The long front arm of a rolling antenna stand ends in a castor. The stand's rear wheels are level with its column, so the arm's end also has to be weighed down against tipping backward. One block inside the arm does both jobs.

Measured from the arm's outer end:

- The arm is square tube, 42 mm inside with 1 mm corner radii and a 4 mm floor. The block ends flush with it and rests on the floor.
- The castor's plate, 1.5 mm thick, lies under the floor. Its M5 × 16 screws are 15 and 69 mm from the end, 16 mm either side of centre.
- The column's axis is 720 mm from the end. The block's weight must give at least 12 N·m about it, with a mass of 2.6 kg at most.
- Castor load 120 N upward.
- Damp floors and some rain.
- 200 a year.

The moment asks for about 2 kg near the arm's end, so density decides the material. An acetal block of this size would give only 2.5 N·m. Mild steel S235 gives 2.26 kg × 9.81 × 0.63 m = 14 N·m.

I take 40 mm square bar, a stock size that enters the 42 mm tube with 1.9 mm to spare when painted. Its 1 mm rounded edges clear the tube's corners. Sawn at 180 mm it stays under the mass limit, and its weight lies within the last 180 mm of the arm.

Four M5 threads, 14 mm deep, take the castor's screws, which reach 10.5 mm into the steel after plate and floor. They also hold the block in place, so it needs no fixing of its own. Paint keeps rust off; the threads are masked.

The model, in CadQuery:

```python
"""Front block. x runs from its inner end to the arm's outer end, at x = FRONT_BLOCK_L; the castor's middle is END_BLOCK_L / 2 back from there."""

import cadquery as cq

PITCH = {3: 0.5, 4: 0.7, 5: 0.8, 6: 1}
CASTOR_HOLES = (54, 32)
END_BLOCK_L, BLOCK_CHAMFER, BLOCK_THREAD = 84, 1, 14
FRONT_BLOCK, FRONT_BLOCK_L = 40, 180  # steel bar: it weighs the long arm down against tipping backward
SIDES = (-1, 1)

CASTOR_BOLTS = [(x * CASTOR_HOLES[0] / 2, y * CASTOR_HOLES[1] / 2) for x in SIDES for y in SIDES]


def tapped(body, points, d, depth, pitch=None):
    """A blind thread, and the tap drill's run-out beyond it."""
    pitch = pitch or PITCH[d]
    return (
        body
        .pushPoints(points).circle(d / 2).cutBlind(depth)
        .pushPoints(points).circle(round(d - pitch, 1) / 2).cutBlind(depth + 3 * pitch)
    )


def castor_holes(length):
    return [(length - END_BLOCK_L / 2 + x, y) for x, y in CASTOR_BOLTS]


block = (
    cq.Workplane("YZ")
    .rect(FRONT_BLOCK, FRONT_BLOCK)
    .extrude(FRONT_BLOCK_L)
    .edges("|X")
    .fillet(BLOCK_CHAMFER)
)
underside = cq.Workplane("XY", origin=(0, 0, -FRONT_BLOCK / 2))
block = tapped(block.copyWorkplane(underside), castor_holes(FRONT_BLOCK_L), 5, BLOCK_THREAD)

result = block
```
